- Needed: 20 a year, one in each laser cutting head.
- Job: holds a tiltable mirror cell at 45° where the light turns down to the nozzle.
- Datum: centre of the mirror's face. z runs back from the face, x level towards the head's rear plate, y along the mirror's slope.
- Cell: 44 mm across, back at z = 12. An M4 screw on the axis pulls it; three M4 screws on a 28 mm circle push it. It needs 2 mm behind it for tilting.
- Rear plate: inner face at x = 47, 8 mm thick. M4 screws can come through it from outside.
- Room: a ceiling 33 mm above the datum, a side wall 38 mm behind it, a front lid at x = -52.
- Load: under 100 g of mirror and cell, on a head that ramps at 2,000°/s². The light must stay centred.

The load is tiny; what counts is that the mirror keeps its angle in a cramped corner.

- **Shape:** a plain bar, 69 x 40 x 10 mm, standing out from the rear plate. It runs from x = -22, level with the cell's edge, to the plate at 47. Its front face at z = 14 leaves the 2 mm for tilting.
- **Width:** 40 mm. Set at 45°, its upper rear corner comes within 2 mm of the ceiling, so a wider bar would soon touch.
- **Screws for the cell:** a 4.5 mm hole on the axis for the pull screw, and three M4 threads on the 28 mm circle. With 10 mm of thread the push screws don't wobble.
- **Mounting:** two M4 threads in the end, 24 mm apart, so the bar can't turn on one screw.
- **Process:** milled from 6061 and anodised. The end face must be square to the front face, because it sets the mirror.

The model, in CadQuery:

```python
"""Mirror bracket. z from the mirror's face, x toward the head's rear plate."""

import cadquery as cq

PITCH = {3: 0.5, 4: 0.7, 5: 0.8, 6: 1, 8: 1.25, 10: 1.5, 12: 1.75, 16: 2, 20: 2.5}  # ISO 261, coarse
CLEAR = {3: 3.4, 4: 4.5, 5: 5.5, 6: 6.6, 8: 9, 10: 11, 16: 17.5, 20: 22}  # ISO 273, medium
CELL_SEAT = (14, 24)
ADJUST_PCD = 28
HEAD_HALF = 55
HEAD_BACK_T = 8
HEAD_WALL = HEAD_HALF - HEAD_BACK_T
BRACKET_W, BRACKET_FRONT, BRACKET_SCREWS = 40, -22, (-12, 12)


def tap(face, points, d, depth, pitch=None):
    """Blind threads, with the core hole two and a half pitches deeper."""
    pitch = pitch or PITCH[d]
    core = round(d - pitch + 0.01, 1)
    return face.pushPoints(points).hole(d, depth).pushPoints(points).hole(core, depth + 2.5 * pitch)


bracket = (
    cq.Workplane("XY", origin=(BRACKET_FRONT, -BRACKET_W / 2, CELL_SEAT[0]))
    .box(HEAD_WALL - BRACKET_FRONT, BRACKET_W, CELL_SEAT[1] - CELL_SEAT[0], centered=False)
    .faces(">Z")
    .workplane(origin=(0, 0, CELL_SEAT[1]))
    .hole(CLEAR[4])
    .polarArray(ADJUST_PCD / 2, 0, 360, 3)
    .hole(4)
)
rear = bracket.faces(">X").workplane(origin=(HEAD_WALL, 0, sum(CELL_SEAT) / 2))
bracket = tap(rear, [(y, 0) for y in BRACKET_SCREWS], 4, 10)

result = bracket
```
